This piece hangs a sprung drive unit in a carrier's frame. Datum: the unit's steering axis, x across and y along.

- Above: two frame tubes, 100 mm wide, centred at x = ±490 and running along y.
- Four guide posts at x, y = ±320. Each stands in a cup with a 119.5 mm body and a 190 mm flange, fixed from above by four M16 on 156 mm. The posts must stand parallel.
- Below: a 188 mm spring round each post pushes up with 18 kN laden. Braking, in any direction, adds 6 kN m at each post.
- Eight cables hang down within 142 mm of the axis.
- On top: two servo drives with M5 screws at x = ±23 and ±197, y = -300, and a field box at x = ±112, y = 300.
- The bay is clear to 730 mm in x and 690 mm in y.

Spray comes from the wheels. 48 a year.

I use one flat S355 plate, 1140 x 880 x 25 mm, laser-cut and welded under the tubes. It stands 30 mm past them on each side, which leaves a ledge for the weld.

Worst case is braking across the tubes when laden. The springs bring 2 x 18 kN x 0.12 m = 4.3 kN m, and the posts up to 8.7 kN m more. Through the post holes that gives about 210 MPa, so 25 mm is needed.

The cups pass through 120 mm holes. Their flanges sit on 200 mm spot faces, 3 mm deep. All four are milled in one set-up on the welded frame, because welding would spoil seats cut earlier, and the posts have to be parallel. The M16 threads are in the plate itself.

A 300 mm bore clears the cables. Six M5 threads take the devices. Of the eight 7 mm drain holes, six let water out; the two at x = ±170, y = -400 lie under the drives.

No drain reaches the spot faces. Round each flange a ring 5 mm wide and 3 mm deep is left, which would hold spray, so I have it filled with polyurethane sealant, flush with the plate: 9 ml a cup. The sealant goes in once the cups are tight, so that none gets under a flange, and it is renewed whenever a cup has been off.

The model, in CadQuery:

```python
"""Seat plate."""

from math import cos, radians, sin
import cadquery as cq

VENT_HOLE = 7
EAR = 12
DRIVE = (150, 230, 75)
IO_BOX = (200, 90, 50)
PLATE_T = 25
SEAT_SIZE = (1140, 880)
SEAT_BORE = 300
POST_AT = 320
POSTS = [(x, y) for x in (-POST_AT, POST_AT) for y in (-POST_AT, POST_AT)]
DRIVES_AT = [(-110, -300), (110, -300)]
IO_BOX_AT = (0, 300)
SLEEVE_D = 120
FLANGE_PCD = 156
SPOT_D = 200
SPOT_DEPTH = 3


def polar(r, angle):
    return r * cos(radians(angle)), r * sin(radians(angle))


def pcd(d, count, start=0):
    return [polar(d / 2, start + 360 * i / count) for i in range(count)]


def moved(points, by):
    return [(x + by[0], y + by[1]) for x, y in points]


def ears(size):
    """The two fixing holes of a bought device."""
    return [(side * (size[0] / 2 + EAR), 0) for side in (-1, 1)]


FLANGE_SCREWS = pcd(FLANGE_PCD, 4, 45)
GUIDE_SCREWS = [p for post in POSTS for p in moved(FLANGE_SCREWS, post)]
PLATE_DRAINS = [(s * x, t * y) for x, y in ((400, 170), (170, 400)) for s in (1, -1) for t in (1, -1)]

result = (
    cq.Workplane("XY")
    .rect(*SEAT_SIZE)
    .extrude(-PLATE_T)
    .edges("|Z")
    .fillet(30)
    .faces(">Z")
    .workplane(origin=(0, 0, 0))
    .hole(SEAT_BORE)
    .pushPoints(POSTS)
    .cboreHole(SLEEVE_D, SPOT_D, SPOT_DEPTH)  # the ring left round each flange is filled with sealant once the cups are tight
    .pushPoints(GUIDE_SCREWS)
    .hole(16)
    .pushPoints(PLATE_DRAINS)
    .hole(VENT_HOLE)
    .pushPoints([p for at in DRIVES_AT for p in moved(ears(DRIVE), at)] + moved(ears(IO_BOX), IO_BOX_AT))
    .hole(5)
)
```
